Design the conductor that brings one mains phase, 143 A RMS, from an M6 terminal down to a soldered pad in a rectifier module. Take the screw's axis as origin and the pad's face as z = 0, with y pointing to the nearer outer wall. The terminal's top face is at z = 25.6 mm. The free pad area common to both positions where the part is used runs from x = -3.5 to 9 and y = 0 to 8.5 mm.

The case is lowered over the soldered part. Its roof has a 12.6 x 1.6 mm slot centred at y = 8.5, with ledges at z = 20.2 mm beside the slot that can take lift. A loose M6 nut, 10 mm across flats, is then dropped in and must be kept under the terminal. A cable may lift with 30 N or pull sideways with 100 N. Heat changes the case's height by up to 0.1 mm, which must not tear the solder. Yearly need: 100,000.

The slot sets the section: soft copper, 12 mm wide and 1 mm thick, nickel plated. The tab stays upright while the case comes down and is folded over the nut afterwards. Its hole is 6.6 x 8 mm, oblong to absorb the error of that fold.

At 30 N the fold sees 30 x 8.5/2 = 128 MPa, to be proved by a pull test. Thicker copper would be stronger, but would press harder on the solder as the case moves. For the same reason the leg doesn't drop straight to the pad: a level run 5 mm up joins it to the foot and flexes.

Shoulders 15 mm wide and 8 mm high end at the ledges, so lift goes into the case. The foot is 8 mm wide and set 2 mm to one side, which keeps it at least 1.5 mm inside the pad's sides in both positions. A progressive die makes everything but the last fold.

The part in CadQuery (millimetres):

```python
"""Phase strap."""

from math import copysign
import cadquery as cq

base_t = 3
tab_w, tab_tip, tab_r = 12, 7.3, 2
eye_w, eye_l = 6.6, 8  # M6 clearance, oblong to take up the error of the fold
leg_y = 8.5  # from the screw to the middle of the leg
strap_t, strap_r = 1, 1.2
shoulder_l, shoulder_h, corner_r = 15, 8, 0.5  # shoulders pass a cable's lift to the housing
phase_foot_w, foot_shift = 8, 2  # the foot is set to one side, to lie inside the pad in both positions
bus_gap = 1
low_run_z = 5
phase_toe_y, phase_knee_y = 7.5, 0.5  # from the screw toward the leg
case_h = 26
wall = 2
web = 1.4
groove_h = 3
tile_t = 0.63
solder_t = 0.2  # under the substrates
foil_t = 0.3
backing_z = base_t + solder_t
tile_z = backing_z + foil_t
track_z = tile_z + tile_t
circuit_z = track_z + foil_t
top_z = base_t + case_h
tab_z = top_z - circuit_z
ledge_h = groove_h + web - wall  # the shoulders' ledges end level with the backs of the grooves
shoulder_z = tab_z - wall - ledge_h
fold_r = strap_r + strap_t / 2


def bent_strip(start_y, riser_y, end_y, low_z, high_z, width):
    """A strip bent along a middle line in the YZ plane: level, up the riser, and level back."""
    half_t = strap_t / 2
    side = copysign(half_t, start_y - riser_y)
    inner_y, outer_y = riser_y + side, riser_y - side
    strip = (
        cq.Workplane("YZ")
        .polyline([
            (start_y, low_z - half_t),
            (outer_y, low_z - half_t),
            (outer_y, high_z + half_t),
            (end_y, high_z + half_t),
            (end_y, high_z - half_t),
            (inner_y, high_z - half_t),
            (inner_y, low_z + half_t),
            (start_y, low_z + half_t),
        ])
        .close()
        .extrude(width / 2, both=True)
    )
    for y, radius in ((inner_y, strap_r), (outer_y, strap_r + strap_t)):
        strip = strip.edges("|X").filter(lambda e: abs(e.Center().y - y) < 0.01).fillet(radius)
    return strip


# Corners of the level plate that joins the strap's foot to its leg.
foot_x0, foot_x1 = foot_shift - phase_foot_w / 2, foot_shift + phase_foot_w / 2
x0, x1 = min(-tab_w / 2, foot_x0), max(tab_w / 2, foot_x1)
y0 = phase_knee_y + fold_r + bus_gap
y1 = y0 + 2 * strap_t

# Level run and foot.
run = (
    cq.Workplane("XY", origin=(0, 0, low_run_z))
    .polyline([
        (x0, y0),
        (foot_x0, y0),
        (foot_x0, y0 - bus_gap),
        (x1, y0 - bus_gap),
        (x1, y1 + bus_gap),
        (x0, y1 + bus_gap),
    ])
    .close()
    .extrude(strap_t / 2, both=True)
    .edges("|Z")
    .filter(lambda e: abs(e.Center().y - y0) < 0.01)
    .fillet(corner_r)
)
foot = (
    bent_strip(phase_toe_y, phase_knee_y, y0, strap_t / 2, low_run_z, phase_foot_w)
    .edges("|Z").edges(">Y")
    .fillet(corner_r)
    .translate((foot_shift, 0, 0))
)

# Leg, tab and shoulders.
leg = (
    bent_strip(y1, leg_y, -tab_tip, low_run_z, tab_z + strap_t / 2, tab_w)
    .edges("|Z").edges("<Y")
    .fillet(tab_r)
)
shoulder_mid_z = shoulder_z - shoulder_h / 2
shoulders = cq.Workplane("XY", origin=(0, leg_y, shoulder_mid_z)).box(shoulder_l, strap_t, shoulder_h)
leg = (
    leg.union(shoulders)
    .edges("|Y")
    .filter(lambda e: abs(e.Center().z - shoulder_mid_z) < shoulder_h / 2 + corner_r)
    .fillet(corner_r)
)
eye = (
    cq.Workplane("XY", origin=(0, 0, tab_z + strap_t / 2))
    .slot2D(eye_l, eye_w, 90)
    .extrude(strap_t, both=True)
)

result = run.union(foot).union(leg).cut(eye)
```
